Between a robot's last joint and its tools we need an adapter with the hole pattern of ISO 9409-1-40-4-M6: four M6 on a 40 mm circle, a 6 mm dowel on the same circle, and a 25 mm pilot.

Joint side, about the tool axis: an output face 32 across, with a spigot 14 across and 2 high, four M3 threads on a 25 circle, and a 3 mm dowel midway between two of them that stands out 4. A fixed ring, 57 across, lies just below the output face.

Our own hand has a spigot only 2.3 long, with a 15 x 2 O-ring in its end. The ring wants a flat face 3.0 below the tool face. A cable passes through the middle.

Hand and bag bend the joint with 8 N m; the roll torque is 12 N m, 24 at peak. Keep it short, since length loads the wrist. Rain; 400 a year.

Two bolt patterns must share one short disc. It is turned from 6061-T6, 57 mm across to match the ring below and 10 mm thick, then drilled and tapped.

The M6 threads run through the full 10 mm. A tool's screws must reach in no further than that, or they jam on the fixed ring just below. Inside them, the four M3 heads sink into wells 5.5 mm deep, so the tool face stays clear and 4.5 mm of metal lies under each head. Under 8 N m a screw takes about 4 x 8 / (4 x 0.025) = 320 N. A reamed hole for the joint's 3 mm dowel shares the roll torque.

The pilot is 25 mm across but only 3 mm deep, since its floor is the O-ring's seat. The wells begin 9.5 mm from the axis, at the O-ring's outer edge, and the 14 mm bore ends inside it, so the seal has an unbroken face. The M3 heads are 3 mm high and stand 0.5 mm above this floor, which leaves 2.5 mm for a spigot; our hand's 2.3 mm clears them by 0.2 mm. The price is that a tool with a longer spigot needs a spacer.

The 14 mm bore centres the flange on the joint and lets the cable through. The O-ring guards this bore only on the tool side. On the joint side metal lies on metal, and bare faces would let rain creep in from the rim and past the M3 screws. So the flange is bedded on the output face in a thin ring of removable sealant, laid between the bore and the screw holes, where 3.5 mm of face is free. There it stops both ways in. It must be laid sparingly and kept off the rim, where squeezed-out sealant could stick the output to the fixed ring.

The part in CadQuery (millimetres):

```python
"""Tool flange."""

import cadquery as cq

PIN_FIT = 0.03
SLIP_FIT = 0.03
RING_D, PILOT = 57, 14
OUT_SCREWS, OUT_PCD = 4, 25
SCREW_CLEAR = 3.4
OUTPUT_PIN = (3, 8, 4)
FLANGE_T, FLANGE_PCD, FLANGE_PILOT, FLANGE_SPOT = 10, 40, 25, 4


def make_tool_flange():
    """Bedded on the joint's output in a thin ring of removable sealant, between the bore and the M3 screws."""
    # holes and pilot of ISO 9409-1-40-4-M6, the pilot only 3 deep
    profile = [(PILOT + 0.6, -FLANGE_T), (RING_D - 2, -FLANGE_T), (RING_D, -FLANGE_T + 1), (RING_D, -0.5), (RING_D - 1, 0),
               (FLANGE_PILOT + 1, 0), (FLANGE_PILOT, -0.5), (FLANGE_PILOT, -3), (PILOT, -3), (PILOT, -FLANGE_T + 0.3)]
    return (
        cq.Workplane("XZ")
        .polyline([(d / 2, z) for d, z in profile])
        .close()
        .revolve(360, (0, 0), (0, 1))
        .copyWorkplane(cq.Workplane("XY"))
        .polarArray(FLANGE_PCD / 2, 45, 360, 4)
        .hole(6)
        .pushPoints([(-FLANGE_PCD / 2, 0)])
        .hole(6 - PIN_FIT)
        .polarArray(OUT_PCD / 2, 90, 360, OUT_SCREWS)
        .cboreHole(SCREW_CLEAR, 6, 5.5)
        .polarArray(OUT_PCD / 2, 90 + 180 / OUT_SCREWS, 360, 1)
        .cboreHole(OUTPUT_PIN[0] + SLIP_FIT, FLANGE_SPOT, FLANGE_SPOT)
    )


result = make_tool_flange()
```
